Any tug on a shielded data cable must go into the plug's housing, never into the solder joints. The piece wanted here joins the cable's braid to the housing, for pull and for shield current.

Requirements, in mm, with x backward from the plug's stop face along the cable's axis:
- Pull of 90 N, and no turning.
- Cable: jacket 3.4, core under the braid 2.8, which passes on through the piece.
- A crimp sleeve squeezes the braid onto the piece from x 10.8 to 15.3; its bore is 3.75 when crimped.
- Two half-housings clamp it in V grooves of 120 degrees, whose faces lie 2.3 from the axis. The grooves' end walls are at x 4.1 and 8.7.
- A 4.0 passage leads from there to the housing's rear face at x 10.
- Yearly need: 400,000.

Brass conducts well and heads cold, so the piece is formed from wire, hollowed from both ends, pierced and nickel plated. That wastes little metal at this volume.

Two opposed 120 degree grooves call for a hexagon, 4.6 mm across flats. It can't turn, and the clamped faces carry the shield current. It is 4.4 mm long, with 0.1 mm of play at each end wall. Its shoulders take the cable's pull and push.

A 3.9 mm neck fills the passage. Behind it the barrel steps down to 3.4 mm, the jacket's own diameter, which leaves 0.175 mm for the braid inside the crimped sleeve. The bore is 2.8 mm for the core, so the barrel's wall is 0.3 mm. That is the weakest section: 90 N on 2.9 mm² gives 31 MPa.

The part in OpenSCAD (millimetres):

```openscad
// Ferrule. Its hexagon is clamped between the shells; its barrel, as thick as the jacket, lies under the braid.
//
// x = 0 is the plug's stop face and z = 0 the underside of its body; the cable's axis lies at y = 0, z = 5.6.

$fn = 96;
eps = 0.01;

CABLE_D = 3.4;
CABLE_Z = 5.6;
FERRULE_X = 4.2;
FERRULE_L = 4.4;
FERRULE_AF = 4.6;
NECK_D = 3.9;
CORE_D = 2.8;
JACKET_X = 15.8;
SLEEVE_X = 10.8;
SLEEVE_L = 4.5;
CORNER = FERRULE_AF / sqrt(3);  // from the ferrule's axis to the corners of its hexagon

// A round on the cable's axis.
module along(d, x0, x1) {
    translate([x0, 0, CABLE_Z])
        rotate([0, 90, 0])
            cylinder(d = d, h = x1 - x0);
}

module ferrule() {
    difference() {
        union() {
            translate([FERRULE_X, 0, CABLE_Z])
                rotate([0, 90, 0])
                    cylinder(r = CORNER, h = FERRULE_L, $fn = 6);
            along(NECK_D, FERRULE_X, SLEEVE_X);
            along(CABLE_D, SLEEVE_X - eps, SLEEVE_X + SLEEVE_L);
        }
        along(CORE_D, 0, JACKET_X);
    }
}

ferrule();
```
